Warm air leaves a control cabinet through a fan in each side wall. A cover outside must turn the air aside and hide the grille.

- Wall: 1.2 mm steel, with slots in a round field 74 mm wide and 70 mm high, which reaches at most 38.6 mm from the fan's centre.
- Fan behind it: 80 mm square. Its four M3 screws, 71.5 mm apart each way, come through and stand 4.8 mm out of the wall. They must hold the cover too.
- No air toward the front, where the operator stands.
- 4.5 l/s, with little back pressure.
- A push button's rim begins 62 mm above the fan's centre.
- Same part on both sides of the machine.
- Indoor air up to 50 °C; 400 a year.

Four hundred small hollow covers do not pay for a mould, and folded sheet would need welded corners and nuts. So the hood is sintered from nylon powder and dyed grey.

It is 80 mm square, like the fan, and 8 mm deep with 2 mm walls. Only the front edge is closed. Top, bottom and rear each leave a gap of 62 x 6 mm between the corner posts, 1,116 mm² together. At 4.5 l/s the air leaves at 4 m/s, a loss of about 10 Pa.

Top and bottom are alike, so turning the hood over makes it fit the other side.

The four corner posts stand on the wall and have 4 mm holes, 6.5 mm deep, for threaded inserts. The fan's own screws end in these. A skin of 1.5 mm closes the holes, so no screw shows outside.

CAD program (CadQuery, mm):

```python
"""Vent hood. Open toward the wall at z = 0, and at the top, the bottom and the rear, which is +x."""

import cadquery as cq

SIDES = (-1, 1)


def corners(x, y, centre=(0, 0)):
    return [(centre[0] + i * x, centre[1] + j * y) for i in SIDES for j in SIDES]


FAN = 80
FAN_HOLES = 71.5
HOOD_T = 8
HOOD_WALL = 2
FAN_SPOTS = corners(FAN_HOLES / 2, FAN_HOLES / 2)

room = FAN / 2 - HOOD_WALL
post = FAN - FAN_HOLES + 1

posts = (
    cq.Workplane("XY")
    .pushPoints(FAN_SPOTS)
    .rect(post, post)
    .extrude(HOOD_T - HOOD_WALL)
    .edges("|Z")
    .fillet(2)
)
pocket = (
    cq.Workplane("XY")
    .box(room + FAN / 2, FAN, HOOD_T - HOOD_WALL, centered=(False, True, False))
    .translate((-room, 0, 0))
    .cut(posts)
)
holes = cq.Workplane("XY").pushPoints(FAN_SPOTS).circle(4 / 2).extrude(HOOD_T - 1.5)

result = (
    cq.Workplane("XY")
    .box(FAN, FAN, HOOD_T, centered=(True, True, False))
    .edges("|Z")
    .fillet(1)
    .cut(pocket)
    .cut(holes)
)
```
